Joins the two halves of a rail robot's axle, so that the outer half can be taken off with a hand key for storage. Take distances from the outer face of the axle's centre bearing. The inner half, 24.98 mm in diameter, projects 59 mm. The outer half is a tube whose end, trued to 27.45 mm, starts at 69 mm; it stays in the joint for good and is cross-pinned at 85 mm with a 5 mm pin.

The joint also bears on the bearing's inner ring, which is 33 mm outside. For the first 4 mm a retaining ring leaves only 42 mm clear. A shock of 130 N acts across the axle at 802 mm, but no drive torque passes. It runs in the wet, and 40 are needed a year.

One end has to let go and the other never does. I turn a single sleeve, 120 long and 40 across, from 7075-T6, because its threads will be tightened again and again, and hard-anodise it. A layer 0.05 thick closes a bore by as much, so both bores are cut that much over and the sizes below hold after it; the threads are plugged meanwhile.

The outer tube sits in a 27.5 mm bore with 0.05 for retaining compound, plus the pin. The inner half enters a 25 mm bore for 59 mm. A slit 1.5 wide through one wall lets two M5 screws close the bore. They lie 15.8 mm off the axis, which leaves about 0.5 mm between the clearance holes and the bore.

In the 10 mm gap between the rods the sleeve alone carries 130 × 743 mm = 97 N m. The slit runs out into this gap, to 68 mm at the surface. At 40 over 25, less the slit, that is about 19 MPa. The bearing end is stepped down to a nose of 31 mm, 8 long, so it presses on the inner ring only and stays clear of the retaining ring.

The model, in FreeCAD:

```python
"""Coupling sleeve. The axle lies along z: the bearing's outer face is at z = -47, and the outer half lies towards +z."""

import FreeCAD as App
import Part
from FreeCAD import Vector

RIGHT = Vector(1, 0, 0)
BOTH = (-1, 1)
CLEAR = {3: 3.4, 4: 4.5, 5: 5.5, 6: 6.6, 8: 9}


def pair(half, about=0):
    return (about - half, about + half)


DOLLY_X = -355
BEAM_HALF_X = 292
ROD_D = 28
SPIGOT_L = 32
SPIGOT_SKIM = 0.5
PIN_D = 5
BEARING_D = 25
BEARING_W = 18
BLOCK_T = 28
BLOCK_SHOULDER = 4
BLOCK_FOOT = 16
BLOCK_MIDDLE = (BLOCK_T - BLOCK_FOOT) / 2 - BLOCK_SHOULDER
SHOULDER_X = pair(BEAM_HALF_X - BLOCK_MIDDLE, DOLLY_X)  # the axle's shoulders; the centre bearing sits against the second
OUTER_ROD_X = (22, 733)
SLEEVE_X, SLEEVE_D, SLEEVE_NOSE = (SHOULDER_X[1] + BEARING_W, 73), 40, (31, 8)
SLEEVE_SCREWS, SLEEVE_SCREW_Y, SLEEVE_SCREW_SEAT, SLEEVE_SINK = (-27, -3), 15.8, 7, 9
SLIT_W, SLIT_END, SLIT_SAW = 1.5, 5, 40
SLEEVE_PIN_X = OUTER_ROD_X[0] + SPIGOT_L / 2


def holes(out, points, d, depth):
    """Cylinders to cut from points on a face whose outward normal is out."""
    return [Part.makeCylinder(d / 2, depth, p, -out) for p in points]


def turned(points):
    """A half section, as (diameter, z), to revolve about z."""
    corners = [Vector(d / 2, 0, z) for d, z in points]
    return Part.Face(Part.makePolygon(corners + corners[:1]))


SLEEVE_SPOTS = [Vector(SLEEVE_SCREW_SEAT, SLEEVE_SCREW_Y, z) for z in SLEEVE_SCREWS]
SLIT_Y = BEARING_D / 2 - 1 + SLIT_SAW / 2

(start, end), (nose, nose_l), seat = SLEEVE_X, SLEEVE_NOSE, ROD_D - SPIGOT_SKIM
section = turned([(BEARING_D + 1, start), (nose, start), (nose, start + nose_l), (SLEEVE_D - 2, start + nose_l), (SLEEVE_D, start + nose_l + 1), (SLEEVE_D, end - 4), (SLEEVE_D - 6, end),
                  (seat + 1, end), (seat, end - 0.5), (seat, OUTER_ROD_X[0]), (BEARING_D, OUTER_ROD_X[0]), (BEARING_D, start + 0.5)])
sleeve = section.revolve(Vector(0, 0, 0), Vector(0, 0, 1), 360)

# The slit, open at the nose and rounded by the saw at its end
x, low, high = -SLIT_W / 2, SLIT_Y - SLIT_SAW / 2, SLIT_Y + SLIT_SAW / 2
a, b = Vector(x, low, start - 5), Vector(x, low, SLIT_END)
c, d = Vector(x, high, SLIT_END), Vector(x, high, start - 5)
slit = Part.Wire([
    Part.LineSegment(a, b).toShape(),
    Part.Arc(b, Vector(x, SLIT_Y, SLIT_END + SLIT_SAW / 2), c).toShape(),
    Part.LineSegment(c, d).toShape(),
    Part.LineSegment(d, a).toShape(),
])
sleeve = sleeve.cut(Part.Face(slit).extrude(Vector(SLIT_W, 0, 0)))

# Screw heads sink in from both sides; clearance up to the slit, thread beyond it
tools = []
for s in BOTH:
    tools += holes(RIGHT * s, [Vector(s * SLEEVE_D / 2, SLEEVE_SCREW_Y, z) for z in SLEEVE_SCREWS], SLEEVE_SINK, SLEEVE_D / 2 - SLEEVE_SCREW_SEAT)
tools += holes(RIGHT, SLEEVE_SPOTS, CLEAR[5], SLEEVE_SCREW_SEAT)
tools += holes(RIGHT, SLEEVE_SPOTS, 5, SLEEVE_D)  # a thread at its major diameter
tools += holes(RIGHT, [Vector(SLEEVE_D / 2 + 1, 0, SLEEVE_PIN_X)], PIN_D, SLEEVE_D + 2)
for tool in tools:
    sleeve = sleeve.cut(tool)

result = sleeve.removeSplitter()
Part.show(result)
```
